On a sweeper's brush arm, a strong tension spring holds the arm forward until it strikes a post. This piece holds the fixed end of that spring.

- It stands in a 14.2 mm hole in a steel plate 8 mm thick, and is welded there.
- The spring's line of pull lies 31 mm above the plate's underside, parallel to the plate.
- The spring ends in a full loop of 6 mm wire, which must not climb off.
- Pull: 415 N at rest, 750 N with the arm fully back.
- Outdoors, with grit and water.
- 200 needed each year.

A post with a groove is the simplest seat for a loop, and turning makes both in one setting. I choose S355 because it welds well and is strong enough.

The post is 14 mm in diameter to suit the hole. The pull acts 23 mm above the plate's top, so the bending moment there is 750 × 23 = 17.3 N m and the stress 64 MPa.

The groove is 7 mm wide for the 6 mm wire and centred on the line of pull. Its floor is 11 mm in diameter, which leaves a 1.5 mm shoulder on each side to hold the loop. Bending at the groove's lower edge is only about 20 MPa. A 4 mm head above the groove keeps the loop on. Overall length is 38.5 mm, with small lead-ins at both ends.

The part in build123d (millimetres):

```python
"""Yield anchor. The spring's line of pull lies at z = 0, and the plate's underside at z = -31."""

import math
from build123d import *

BOSS_D = 30
YIELD_SPRING_Z = 46
YIELD_SPRING = (40, 6, 28)
YIELD_POST_D = 14
CUT = Mode.SUBTRACT


def outline(points, radius=0):
    """A sketch through points; a third number, or radius, rounds the corner."""
    flat = [p[:2] for p in points]
    clockwise = sum(a[0] * b[1] - a[1] * b[0] for a, b in zip(flat, flat[1:] + flat[:1])) < 0
    with BuildSketch() as sketch:
        Polygon(*(flat[::-1] if clockwise else flat), align=None)
        for p in points:
            if r := p[2] if len(p) > 2 else radius:
                fillet(sketch.vertices().sort_by_distance((*p[:2], 0))[0], r)
    return sketch.sketch


def turned(points, mode=Mode.ADD):
    """A body of revolution about z from (radius, z) points."""
    revolve(Plane.XZ * outline(points), Axis.Z, mode=mode)


def stepped(start, steps, lead=0.5, mode=Mode.ADD):
    """A shaft or, cut, a bore about z from (diameter, end) steps, with a lead-in at both ends."""
    points, z = [], start
    for d, end in steps:
        points += [(d / 2, z), (d / 2, end)]
        z = end
    out = lead if mode == CUT else -lead
    first, last = points[0][0], points[-1][0]
    turned([(0, start), (first + out, start), (first, start + lead), *points[1:-1], (last, z - lead), (last + out, z), (0, z)], mode)


LIFT_Z = BOSS_D / 2  # the plate's underside; like YIELD_SPRING_Z, a height above the hinge on which the arm is lifted
d = YIELD_POST_D
height = YIELD_SPRING_Z - LIFT_Z
wire = YIELD_SPRING[1]

groove = math.ceil(wire + 1) / 2
with BuildPart() as post:
    stepped(-height, [(d, -groove), (d - 3, groove), (d, groove + 4)])

result = post.part
```
